- Carries one motor of a quadcopter out from the body. Each craft has four, at mirrored corners; 4,000 a year. Pilots break them and want one spare that fits anywhere.
- From the craft's centre, for one corner: motor axis at (65, 69); M2.5 screws at (16.5, 36) and (5, 28); a 2 mm dowel at (11, 32).
- It is clamped between two flat plates; the upper one ends at x = 22.
- The neighbouring arms begin across x = 0 and y = 0. Screw heads of 5.7 mm hang at (15.25, 15.25).
- Motor: foot 20 mm across, body 23 mm, M2 screws in a cross on 12 and 16 mm circles; its shaft, with a 4 mm clip, stands out 1.6 mm below the foot.
- Lift is 3.1 N at the motor, which weighs 24 g with its propeller. The propeller blows down on the arm.
- A live motor connector, 8 mm wide, sits on top.

One spare for every corner means a flat part with no top or bottom. Turned over, it becomes its own mirror image, so a single routed outline serves all four places.

The material is 2.5 mm phenolic laminate, which insulates under the connector. At the outer screw, 58.6 mm from the motor, the moment is 182 N mm. The section there is 15.4 mm wide net of the hole, which gives 11 MPa. Stiffness is the weaker side: the end rises 1 mm or more at full lift.

The arm tapers with the moment, to 14.2 mm behind the motor, which also keeps it small in the wash. A 14 mm radius leads into the 24 mm motor pad.

Four slots, 2.2 mm wide, take M2 screws on either circle, whichever way up the arm lies. The 6 mm hole clears the shaft's clip.

The root is cut square at x = 0.15 and y = 20.5. It clears the hanging screw heads, and left and right roots butt within 0.3 mm, which stops a blow from turning both motors about their dowels toward the craft's waist. The other way, only the two screws hold an arm. So a blow on one motor alone is shared, not stopped: its root pushes the neighbour's the other way, against that arm's two screws.

CAD program (OpenSCAD, mm):

```openscad
// Arm. Drawn about its motor; turned over, it serves all four corners.

$fn = 96;

MOTOR_X = 65;
MOTOR_Y = 69;
ARM_T = 2.5;
POST_X = 16.5;
POST_Y = 36;
BOLT_X = 5;  // inner arm bolts
BOLT_Y = 28;
DOWEL_X = 11;
DOWEL_Y = 32;
DOWEL_FREE = 2.1;
FRAME_HOLE = 2.7;
M2_HOLE = 2.2;
ARM_ANGLE = 36;
PAD_D = 24;
NECK_W = 13.6;
NECK_AT = -9;
ROOT_W = 21;
ROOT_AT = -90;
NECK_R = 14;
ARM_GAP = 0.15;  // the roots meet on the centre line
ARM_INNER_Y = 20.5;
MOUNT_RADII = [6, 8];  // 1806 motor pattern, M2 at 12 and 16
SHAFT_HOLE = 6;
ROOT_R = 1.5;

// Places hull coordinates in the arm's frame, with the motor at the origin.
module from_hull() {
    rotate(-ARM_ANGLE) translate([-MOTOR_X, -MOTOR_Y]) children();
}

// Pad and tapered arm, with the neck corners filleted.
module blank() {
    offset(r = -NECK_R) offset(delta = NECK_R) {
        polygon([
            [ROOT_AT, -ROOT_W / 2],
            [NECK_AT, -NECK_W / 2],
            [0, 0],
            [NECK_AT, NECK_W / 2],
            [ROOT_AT, ROOT_W / 2]
        ]);
        circle(d = PAD_D);
    }
}

// Blank trimmed at the centre lines, with the root corners rounded.
module outline() {
    offset(r = ROOT_R) offset(delta = -ROOT_R)
        intersection() {
            blank();
            from_hull() translate([ARM_GAP, ARM_INNER_Y])
                square([2 * MOTOR_X, 2 * MOTOR_Y]);
        }
}

module motor_holes() {
    circle(d = SHAFT_HOLE);
    for (a = [45 : 90 : 315])
        rotate(a) hull()
            for (r = MOUNT_RADII)
                translate([r, 0]) circle(d = M2_HOLE);
}

module frame_holes() {
    from_hull() {
        for (p = [[POST_X, POST_Y], [BOLT_X, BOLT_Y]])
            translate(p) circle(d = FRAME_HOLE);
        translate([DOWEL_X, DOWEL_Y]) circle(d = DOWEL_FREE);
    }
}

module arm() {
    linear_extrude(height = ARM_T)
        difference() {
            outline();
            motor_holes();
            frame_holes();
        }
}

arm();
```
